The plastic cover over the drone's flight electronics is screwed down only at its two sides, so its middle can lift off the foam seal. We want a tie between roof and floor at two places inside.

At each place the floor is a 2 mm aluminium tray with a 4.5 mm hole, reached from below with an M4 screw. Directly above it, the flat underside of the roof is 97.7 mm over the tray's top face. The roof is ASA, 2.3 mm thick, and nothing may show or leak on its outside.

Expect a steady pull of about 100 N at each tie, plus vibration, from -20 to 55 °C. The cover comes off for service, and the tie should come with it. 160 a year.

Nothing may pierce the roof, so the tie is glued to it and screwed from the tray. It then lifts off with the cover.

It is a round post 97.7 mm long and 11 mm thick. Near the top it flares over 10 mm to a pad of 16 mm. That doubles the glued area to 201 mm², and 100 N loads the joint with only 0.5 MPa.

The foot has a 5.6 mm hole, 11 mm deep, for a brass M4 insert 8 mm long, because the screw will be undone at each service. The usual M4 insert of this length needs that width; a 5 mm hole would be 0.6 mm too narrow for it. Round the insert 70 mm² of nylon remains, at 1.4 MPa.

At 160 a year a mould isn't worth its price. PA12 sintered from powder needs no tool, and it is tough enough for the vibration.

CAD program (build123d, mm):

```python
"""Near cover post."""

from build123d import *

DEPTH = 70
COVER_T = 2.3
COVER_POST_D = 11
COVER_POST_PAD = 16
INSERT_D = 5.6  # hole for the usual brass M4 insert
INSERT_L = 8
STEP = dict(half=[(133, 236), (135, 323), (95, 372)], leans=(5, 24, 24, 24), top=30)
X = Vector(1, 0, 0)
Y = Vector(0, 1, 0)
SIDE_VIEW = Plane(origin=(0, 0, 0), x_dir=X, z_dir=-Y)


def outline(corners):
    """A polygon through (x, y) or (x, y, corner radius)."""
    points = [c[:2] for c in corners]
    if sum(a[0] * b[1] - a[1] * b[0] for a, b in zip(points, points[1:] + points[:1])) < 0:
        points.reverse()
    with BuildSketch() as sketch:
        Polygon(*points, align=None)
        for x, y, radius in (c for c in corners if len(c) > 2):
            fillet(sketch.vertices().sort_by_distance((x, y, 0))[0], radius)
    return sketch.sketch


def turned(points, mode=Mode.ADD):
    """Revolves (radius, z) about z."""
    revolve(SIDE_VIEW * outline(points), Axis.Z, mode=mode)


roof = STEP["top"]

r, pad, top = COVER_POST_D / 2, COVER_POST_PAD / 2, DEPTH + roof - COVER_T
with BuildPart() as post:
    turned([(INSERT_D / 2, 0), (r, 0), (r, top - 12), (pad, top - 2), (pad, top), (0, top), (0, INSERT_L + 3), (INSERT_D / 2, INSERT_L + 3)])

result = post.part
```
